Each track of a small crawler base rolls on wheels whose fixed axles pass through two parallel side members; this is one such member, and 1,200 are needed a year for work in mud and rain. Measured forwards from the upright plate that holds its rear end, axle bushes of 24.9 mm diameter cross it at 79, 227 and 375 mm, and a 20 mm wide guide for the idler lies on its top from 251 to 425 mm, 17.5 mm above the axles' line. On a kerb it feels 0.667 kN upwards from a drive axle 159 mm behind that plate; wheel parts leave it 25.5 mm of width, and the track's guide horns pass 42 mm below the axles' line.

Bending decides the section. At the second axle the kerb load gives 0.667 kN × (159 + 227) mm = 257 N m, just where a bush hole weakens the member. A solid bar would carry it but weigh over three times as much, so I take 35 × 20 × 2 mm tube in S355. Beside the 25 mm hole about 1,400 mm³ of section modulus remains, which gives 184 MPa against 355 even if the bush adds nothing.

The 35 mm height puts the top face 17.5 mm above the axles, where the idler's guide rests. The 20 mm width matches that guide, so their sides lie flush.

The tube is sawn to 405 mm and ends under the guide, which overhangs it by 20 mm. All three holes are drilled through both walls in one jig, to keep their pitch and let each bush bear on two walls.

The part in CadQuery (millimetres):

```python
"""Rail."""

import cadquery as cq

WHEEL_X, WHEEL_PITCH = 238, 148
STATIONS = [WHEEL_X + k * WHEEL_PITCH for k in range(3)]
PLATE_T = 12
RAIL_W = 20
RAIL_H = 35
RAIL_WALL = 2
RAIL_R = 3
RAIL_END = 564
END_PLATE_X = 147
RAIL_X = END_PLATE_X + PLATE_T
BUSH_HOLE = 25


def rounded_bar(w, h, r, length):
    return (
        cq.Workplane("YZ", origin=(RAIL_X, 0, 0))
        .rect(w, h)
        .extrude(length)
        .edges("|X")
        .fillet(r)
    )


def make_rail():
    """x runs forwards from the drive axle, so the plate's front face, where the rail begins, is at x = 159; z = 0 is the wheel axles' line."""
    length = RAIL_END - RAIL_X
    bore = rounded_bar(RAIL_W - 2 * RAIL_WALL, RAIL_H - 2 * RAIL_WALL, RAIL_R - RAIL_WALL, length)
    bush_holes = (
        cq.Workplane("XZ")
        .pushPoints([(x, 0) for x in STATIONS])
        .circle(BUSH_HOLE / 2)
        .extrude(RAIL_W, both=True)
    )
    return rounded_bar(RAIL_W, RAIL_H, RAIL_R, length).cut(bore).cut(bush_holes)


result = make_rail()
```
